Needed 20,000 times a year, this part closes a fanless servo motor and carries its rear bearing, encoder and power connector. From the housing joint (z rearward, y up), it meets a 167 H6 bore and M8 threads at (46, 80) and every 90° on; a steel liner, 68.09 outside, at z 5 to 25.8, with a 180 N spring behind its bearing; a 13 mm shaft end; an encoder board at z 48, with M3 screws at 30°, 150° and 270° and 2 mm dowels at 0° and 180° on a 28.5 radius; a cover at z 37, with M4 screws on a 92 circle at 45°, 135°, 225° and 305°; and a 40.5 square connector at y 113, z 20, with M3 screws on a 31.75 square. The winding's socket reaches z 21.4, an M5 earth screw faces forward, the bearing brings 1.44 kN, and all joints stay IP67 at 105 °C.

So many faces on one piece call for a die casting, in A380, with a slide for the hollow connector block on top. The inner floor lies at z 22, just clear of the winding's socket, and a 4 mm wall puts the back at 26. Fifteen rows of fins, 7 high at a pitch of 7, add surface there, since no fan helps.

The bearing boss has a 5 mm wall and six ribs. Its 68 H6 bore grips the larger liner, and a 4 mm floor behind takes the spring. A 14 mm hole lets the shaft end through.

Three posts and two thinner dowel posts rise from that floor and are cut to z 48, so the board's height needs no shims. O-ring grooves 1.15 deep lie in the register, the cover's seat and the connector's face. The earth screw has its own boss at z 13.

The model, in FreeCAD:

```python
"""Rear shield."""

import math

import FreeCAD as App
import Part
from FreeCAD import Vector

STOCK, DRAFT = 0.6, 1.2  # pressure die castings: on machined faces, and outside
CORE_DRAFT = 3  # where the metal shrinks onto the die
WALL = 4
RIB = 3
LEAD = 0.5  # lead-in chamfers
PITCH = {3: 0.5, 4: 0.7, 5: 0.8, 6: 1.0, 8: 1.25, 12: 1.75}  # ISO coarse threads
TAP_DRILL = {3: 2.5, 4: 3.3, 5: 4.2, 6: 5.0, 8: 6.8, 12: 10.2}
CLEARANCE = {3: 3.4, 4: 4.5, 8: 9.0}
DRILL_POINT = 140
SMALL_THREAD, SMALL_DEPTH = 3, 8  # for the receptacles and the encoder
FLANGE = 180
FLANGE_T = 18
TIE = (46, 80)
TIE_THREAD = 8
HOUSING_R, HOUSING_L = 87, 92
HOUSING_RIB, HOUSING_EDGE = (36, 54), 0.8  # the flanks of each rib, from the axis
REAR_BORE = 167
REGISTER_L, REGISTER_WALL, REGISTER_PLAY = 5, 3, 0.01  # H6/js6
CORD, GROOVE_DEPTH, GROOVE_W, GROOVE_FROM = 1.5, 1.15, 2.1, 1.5  # O-rings and their grooves: 23% squeeze
COVER_RING = 75
POWER_RING = 35
REAR_AT = FLANGE_T + HOUSING_L
REAR_BEARING_WIDTH, REAR_BEARING_AT = 16, 117  # 6206
LINER_SEAT = 68
BOSS_WALL = 5
WAVE_H = 2.8
STUB_D = 13
PLATE_T, EAR_H, BACK, SCALLOP_R = 4, 12, 26, 7.5
FINS, FIN_PITCH = 15, 7
FIN_H, FIN_ROOT, FIN_DRAFT = 7, 3, 4
BOX_W, BOX_L, BOX_TOP = 42, 40, 113  # the connector block
BOX_CHIN, BOX_FOOT = 89, 69  # the ends of its sloping back
BOX_BORE = 34
BOSS_FROM = REAR_BEARING_AT - REAR_AT - 2
SPRING_SEAT = REAR_BEARING_AT - REAR_AT + REAR_BEARING_WIDTH + WAVE_H
EARTH, EARTH_FACE, EARTH_THREAD, EARTH_DEPTH = (0, -46), 13, 5, 8
REAR_RIB_R, REAR_RIB_FROM = (36, 45), 15
EAR_CORE, EAR_CORE_D, EAR_CORE_DEPTH = (49.5, 71.5), 4.4, 8  # they thin the roots of the ears
COVER_SEAT, SEAT_R = 37, (35.5, 41)
POST_R, POST_D, POST_TOP, POST_ANGLES = 28.5, 7, 48, (30, 150, 270)  # they carry the encoder board
DOWEL_D = 2
DOWEL_L = 6
DOWEL_POST = 5
DOWEL_ANGLES = (0, 180)
COVER_CIRCLE, COVER_EAR, COVER_THREAD, COVER_DEPTH = 92, 11, 4, 8
COVER_ANGLES = (45, 135, 225, 305)  # one ear is out of step, so that the cover fits one way only
POWER_SCREWS = 31.75  # MIL-DTL-5015 shell 22, thread 1 3/8-18 UNEF
POWER_RECESS = POWER_RING + 2 * CORD + 0.2
FAR = FLANGE * 0.7  # a radius beyond the corners
X, Y, Z = Vector(1, 0, 0), Vector(0, 1, 0), Vector(0, 0, 1)


def tan(degrees):
    return math.tan(math.radians(degrees))


def polar(radius, degrees):
    return radius * math.cos(math.radians(degrees)), radius * math.sin(math.radians(degrees))


def turned_by(point, degrees):
    (c, s), (x, y) = polar(1, degrees), point
    return x * c - y * s, x * s + y * c


def four(point):
    return [turned_by(point, a) for a in (0, 90, 180, 270)]


def square(side):
    return four((side / 2, side / 2))


REAR_TIES = four(TIE)
COVER_SCREWS = [polar(COVER_CIRCLE / 2, a) for a in COVER_ANGLES]
POSTS = [polar(POST_R, a) for a in POST_ANGLES]
DOWELS = [polar(POST_R, a) for a in DOWEL_ANGLES]


def outline(corners):
    """A closed wire from its corners, each a point and the radius that rounds it."""
    bends = []
    for i, (point, radius) in enumerate(corners):
        if not radius:
            bends.append([point])
            continue
        back = (corners[i - 1][0] - point).normalize()
        on = (corners[(i + 1) % len(corners)][0] - point).normalize()
        half = back.getAngle(on) / 2
        reach = radius / math.tan(half)
        middle = (back + on).normalize() * (radius / math.sin(half) - radius)
        bends.append([point + back * reach, point + middle, point + on * reach])
    edges = []
    for i, bend in enumerate(bends):
        edges.append(Part.LineSegment(bends[i - 1][-1], bend[0]).toShape())
        if len(bend) == 3:
            edges.append(Part.Arc(*bend).toShape())
    return Part.Wire(edges)


def section(points, side=X):
    """A half section from its corners (radius, z); a third number rounds that corner."""
    return Part.Face(outline([(side * p[0] + Z * p[1], p[2] if len(p) == 3 else 0) for p in points]))


def revolved(points):
    return section(points).revolve(Vector(0, 0, 0), Z, 360)


def across(points, amount):
    """A section (y, z), extruded both ways along x."""
    return section(points, Y).translated(X * -amount).extrude(X * (2 * amount))


def rectangle(centre, width, height, radius, up):
    u, v = X * (width / 2), up * (height / 2)
    return outline([(centre + corner, radius) for corner in (u + v, v - u, Vector(0, 0, 0) - u - v, u - v)])


def tapered(centre, width, height, radius, way, taper, up=Y):
    """A rectangle with round corners, drawn out along way with a draft."""
    inset = way.Length * tan(taper)
    end_radius = radius - inset if radius else 0
    return Part.makeLoft([rectangle(centre, width, height, radius, up),
                          rectangle(centre + way, width - 2 * inset, height - 2 * inset, end_radius, up)], True, True)


def about_axis(shape, angles):
    return [shape.rotated(Vector(0, 0, 0), Z, a) for a in angles]


def cones(points, z, r1, r2, height):
    return [Part.makeCone(r1, r2, height, Vector(x, y, z)) for x, y in points]


def cylinders(points, z, radius, height):
    return [Part.makeCylinder(radius, height, Vector(x, y, z)) for x, y in points]


def drill_depth(thread, depth):
    return depth + 3 * PITCH[thread]


def tapped(thread, depth, places):
    """The room of blind tapped holes, from z = 0 of each place down: thread, tap drill and its point."""
    r, deep = TAP_DRILL[thread] / 2, drill_depth(thread, depth)
    hole = revolved([(0, 0), (thread / 2, 0), (thread / 2, -depth), (r, -depth), (r, -deep), (0, -deep - r / tan(DRILL_POINT / 2))])
    return [hole.transformed(place.toMatrix()) for place in places]


def facing_front(points, z):
    return [App.Placement(Vector(x, y, z), App.Rotation(X, 180)) for x, y in points]


def facing_rear(points, z):
    return [App.Placement(Vector(x, y, z), App.Rotation()) for x, y in points]


def facing_up(points, y, z):
    return [App.Placement(Vector(u, y, z + v), App.Rotation(X, -90)) for u, v in points]


def register(bore, face, way):
    """The outline of a register with its O-ring groove and lead-in, from the joint face to its tip."""
    r = (bore - REGISTER_PLAY) / 2
    steps = [(r, 0), (r, GROOVE_FROM), (bore / 2 - GROOVE_DEPTH, GROOVE_FROM), (bore / 2 - GROOVE_DEPTH, GROOVE_FROM + GROOVE_W),
             (r, GROOVE_FROM + GROOVE_W), (r, REGISTER_L - LEAD), (r - LEAD, REGISTER_L)]
    return [(x, face + way * z) for x, z in steps]


REAR_ROOM_R = REAR_BORE / 2 - REGISTER_WALL
REAR_BOSS_R = LINER_SEAT / 2 + BOSS_WALL
ENCODER_FLOOR = SPRING_SEAT + WALL
REAR_PARTING = -STOCK


def seat_outline(z, grown=0):
    """The face that the encoder cover and its seat share: a ring with four ears."""
    ring, ear, fillet = SEAT_R[1] + grown, COVER_EAR / 2 + grown, 2 - grown
    # centre of the fillet between ring and ear
    y = COVER_EAR / 2 + 2
    x = math.sqrt((SEAT_R[1] + 2) ** 2 - y ** 2)
    spread = math.degrees(math.atan2(y, x))
    dx, dy = polar(fillet, 225 + spread / 2)
    end = COVER_CIRCLE / 2
    side = [(end, ear), (x, ear), (x + dx, y + dy), polar(ring, spread)]
    lug = [(u, -v) for u, v in reversed(side)] + [(end + ear, 0)] + side
    edges = []
    for a, following in zip(COVER_ANGLES, COVER_ANGLES[1:] + (COVER_ANGLES[0] + 360,)):
        p = [Vector(*turned_by(point, a), z) for point in lug]
        middle = Vector(*polar(ring, (a + following) / 2), z)
        start = Vector(*polar(ring, following - spread), z)
        edges += [Part.Arc(p[0], p[1], p[2]).toShape(), Part.LineSegment(p[2], p[3]).toShape(),
                  Part.Arc(p[3], p[4], p[5]).toShape(), Part.LineSegment(p[5], p[6]).toShape(),
                  Part.Arc(p[6], p[7], p[8]).toShape(), Part.Arc(p[8], middle, start).toShape()]
    return Part.Wire(edges)


def fin():
    root, tip = FIN_ROOT / 2, FIN_ROOT / 2 - FIN_H * tan(FIN_DRAFT)
    flank = [(root + 1, BACK - 1), (root + 1, BACK), (root, BACK, 0.8), (tip, BACK + FIN_H, 0.6)]
    return across([*flank, *[(-y, *rest) for y, *rest in reversed(flank)]], FLANGE / 2)


def rear_room():
    """The hollow for the coil ends and the connection board, round the bearing boss."""
    lean, rim, floor = tan(2), -REGISTER_L - STOCK, BACK - WALL
    return revolved([(0, rim), (REAR_ROOM_R, rim), (REAR_ROOM_R - (floor - rim) * lean, floor, 2), (0, floor)])


def chin(foot, z, top):
    """What lies under the sloping back of the connector block."""
    return across([(foot, z), (top, BOX_L), (BOX_FOOT - 10, BOX_L), (BOX_FOOT - 10, z)], BOX_W)


def connector_block():
    height = BOX_TOP - BOX_FOOT + 4
    centre = Vector(0, BOX_TOP + STOCK + BOX_L * tan(DRAFT) - height / 2, REAR_PARTING)
    block = tapered(centre, BOX_W, height, 1.5, Z * (BOX_L + STOCK), DRAFT)
    return block.cut(chin(BOX_FOOT, BACK, BOX_CHIN))


def box_room():
    """The hollow of the connector block, which opens into the rear shield for the leads."""
    top, deep = BOX_TOP + 2, BOX_TOP + 2 - BOX_FOOT - WALL
    slope = (BOX_CHIN - BOX_FOOT) / (BOX_L - BACK)
    inset = WALL * math.hypot(1, slope)
    room = tapered(Vector(0, top, BOX_L / 2), BOX_BORE, BOX_BORE, BOX_BORE / 2 - 1.2, Y * -deep, 1.4, up=Z)
    return room.cut(chin(BOX_FOOT + inset - 5 * slope, BACK - 5, BOX_CHIN + inset))


def rear_shield_casting():
    lean, out, rim, floor = tan(CORE_DRAFT), tan(DRAFT), -REGISTER_L - STOCK, BACK - WALL
    tips, seat_r, register_r, seat_top = BACK + FIN_H, LINER_SEAT / 2 - STOCK, REAR_BORE / 2 + STOCK, COVER_SEAT + STOCK
    body = [(0, rim), (register_r - 0.2, rim), (register_r, -STOCK), (HOUSING_R, -STOCK), (HOUSING_R - (BACK + STOCK) * out, BACK), (0, BACK)]
    fin_band = [(SEAT_R[1] - 2, 0), (HOUSING_R - 0.1, 0), (HOUSING_R - 0.1 - tips * out, tips + 1), (SEAT_R[1] - 2, tips + 1)]
    encoder_room = [(0, ENCODER_FLOOR), (SEAT_R[0] - 8 * lean, ENCODER_FLOOR, 0.6), (SEAT_R[0], seat_top), (0, seat_top)]
    bore = [(0, BOSS_FROM - STOCK), (seat_r + 0.2, BOSS_FROM - STOCK), (seat_r - 0.4, SPRING_SEAT - STOCK),
            (STUB_D / 2 - 0.1, SPRING_SEAT - STOCK), (STUB_D / 2 - 0.4, ENCODER_FLOOR), (0, ENCODER_FLOOR)]

    # fins, cut to the round of the body
    fins = Part.makeCompound([fin().translated(Y * (FIN_PITCH * (i - (FINS - 1) / 2))) for i in range(FINS)])
    # no fin grazes the cover's seat
    fins = fins.cut(tapered(Z * BACK, SEAT_R[1] - 4, 2 * SEAT_R[1] + FIN_PITCH + 2, 0, Z * (FIN_H + 1), -FIN_DRAFT))
    fins = fins.common(revolved(fin_band))
    casting = revolved(body).fuse(fins.Solids).removeSplitter()

    # the plate that closes the housing's ribs, and the four ears for the screws
    rib_w, rib_at = HOUSING_RIB[1] - HOUSING_RIB[0], sum(HOUSING_RIB) / 2
    plate = tapered(Z * REAR_PARTING, FLANGE, 2 * HOUSING_RIB[1], HOUSING_EDGE, Z * (PLATE_T + STOCK), DRAFT)
    pad = tapered(Vector(-rib_at, FLANGE / 2 - 15, REAR_PARTING), rib_w, 30, HOUSING_EDGE, Z * (PLATE_T + STOCK), DRAFT)
    ear = tapered(Vector(rib_at, FLANGE / 2 - 15, REAR_PARTING), rib_w, 30, HOUSING_EDGE, Z * (EAR_H + STOCK), DRAFT)
    casting = casting.fuse([plate, *about_axis(pad, (0, 180))]).removeSplitter()
    casting = casting.fuse(about_axis(ear, (0, 90, 180, 270))).removeSplitter()
    casting = casting.cut(cones(REAR_TIES, EAR_H, SCALLOP_R, SCALLOP_R + 25 * tan(2), 25))
    casting = casting.cut(cones(REAR_TIES, -STOCK, CLEARANCE[TIE_THREAD] / 2 - 0.9, CLEARANCE[TIE_THREAD] / 2 - 0.3, EAR_H + STOCK))
    casting = casting.fuse(connector_block()).removeSplitter()

    # seat of the encoder cover and the encoder's posts
    seat_h = seat_top - (BACK - 1)
    seat = Part.makeLoft([seat_outline(seat_top), seat_outline(BACK - 1, seat_h * tan(2))], True, True)
    casting = casting.fuse(seat).removeSplitter()
    casting = casting.cut(revolved(encoder_room))
    posts = []
    for places, d in ((POSTS, POST_D), (DOWELS, DOWEL_POST)):
        posts += cones(places, ENCODER_FLOOR, d / 2 + (POST_TOP - ENCODER_FLOOR) * tan(2), d / 2, POST_TOP + STOCK - ENCODER_FLOOR)
    casting = casting.fuse(posts).removeSplitter()
    casting = casting.cut(cones(COVER_SCREWS, seat_top - COVER_DEPTH, TAP_DRILL[COVER_THREAD] / 2 - 0.4,
                                TAP_DRILL[COVER_THREAD] / 2 - 0.1, COVER_DEPTH))
    casting = casting.cut(rear_room())
    casting = casting.cut(box_room())

    # bearing boss with its ribs, and the earth boss
    boss = revolved([(0, BOSS_FROM - STOCK), (REAR_BOSS_R - 18 * out, BOSS_FROM - STOCK), (REAR_BOSS_R, floor), (0, floor)])
    rib = tapered(Vector(sum(REAR_RIB_R) / 2, 0, floor), REAR_RIB_R[1] - REAR_RIB_R[0], RIB + 0.6, 0,
                  Z * (REAR_RIB_FROM - floor), CORE_DRAFT)
    casting = casting.fuse(boss).removeSplitter()
    casting = casting.fuse(about_axis(rib, range(30, 390, 60))).removeSplitter()
    casting = casting.fuse(cones([EARTH], EARTH_FACE, EARTH_THREAD, EARTH_THREAD + 0.4, floor - EARTH_FACE)).removeSplitter()
    casting = casting.cut(cones([EARTH], EARTH_FACE, TAP_DRILL[EARTH_THREAD] / 2 - 0.1, TAP_DRILL[EARTH_THREAD] / 2 - 0.6, EARTH_DEPTH + 2))

    # thick places are cored out
    casting = casting.cut(cones(four(EAR_CORE), -STOCK, EAR_CORE_D / 2, EAR_CORE_D / 2 - EAR_CORE_DEPTH * lean, EAR_CORE_DEPTH))
    casting = casting.cut(cones([polar(SEAT_R[1] + 2, a) for a in COVER_ANGLES], floor, 3.2, 2.8, 2.5))
    return casting.cut(revolved(bore)).removeSplitter()


REAR_FACE_CUT = [(FAR, 0), *register(REAR_BORE, 0, -1)]
REAR_SEAT_CUT = [(LINER_SEAT / 2 + LEAD, BOSS_FROM), (LINER_SEAT / 2, BOSS_FROM + LEAD), (LINER_SEAT / 2, SPRING_SEAT),
                 (STUB_D / 2 + 0.5, SPRING_SEAT), (STUB_D / 2 + 0.5, ENCODER_FLOOR)]

shield = rear_shield_casting()
shield = shield.cut(revolved([*REAR_FACE_CUT, (REAR_ROOM_R - 2, -REGISTER_L), (REAR_ROOM_R - 2, -10), (FAR, -10)]))
shield = shield.cut(revolved([(0, 0), (REAR_BOSS_R + 1, 0), (REAR_BOSS_R + 1, BOSS_FROM), *REAR_SEAT_CUT, (0, ENCODER_FLOOR)]))
seat_cut = Part.makeCylinder(COVER_CIRCLE / 2 + COVER_EAR, 2, Z * COVER_SEAT)
shield = shield.cut(seat_cut.cut(cylinders(POSTS + DOWELS, COVER_SEAT - 1, POST_D / 2 + 1, 4)))
# groove for the cover's O-ring
groove = Part.makeCylinder((COVER_RING + CORD + GROOVE_W) / 2, GROOVE_DEPTH, Z * (COVER_SEAT - GROOVE_DEPTH))
groove = groove.cut(Part.makeCylinder((COVER_RING + CORD - GROOVE_W) / 2, GROOVE_DEPTH + 2, Z * (COVER_SEAT - GROOVE_DEPTH - 1)))
shield = shield.cut(groove)
shield = shield.cut(Part.makeCylinder(SEAT_R[0], 2, Z * POST_TOP))
shield = shield.cut(Part.makeBox(BOX_W + 4, 4, BOX_L + 4, Vector(-BOX_W / 2 - 2, BOX_TOP, -2)))
shield = shield.cut(Part.makeCylinder(POWER_RECESS / 2, GROOVE_DEPTH, Vector(0, BOX_TOP - GROOVE_DEPTH, BOX_L / 2), Y))
shield = shield.cut(cylinders(REAR_TIES, 0, CLEARANCE[TIE_THREAD] / 2, EAR_H))
shield = shield.cut(tapped(COVER_THREAD, COVER_DEPTH, facing_rear(COVER_SCREWS, COVER_SEAT)))
shield = shield.cut(tapped(SMALL_THREAD, SMALL_DEPTH, facing_rear(POSTS, POST_TOP) + facing_up(square(POWER_SCREWS), BOX_TOP, BOX_L / 2)))
shield = shield.cut(tapped(EARTH_THREAD, EARTH_DEPTH, facing_front([EARTH], EARTH_FACE)))
shield = shield.cut(cylinders(DOWELS, POST_TOP - DOWEL_L, DOWEL_D / 2, DOWEL_L))

result = shield.removeSplitter()
Part.show(result)
```
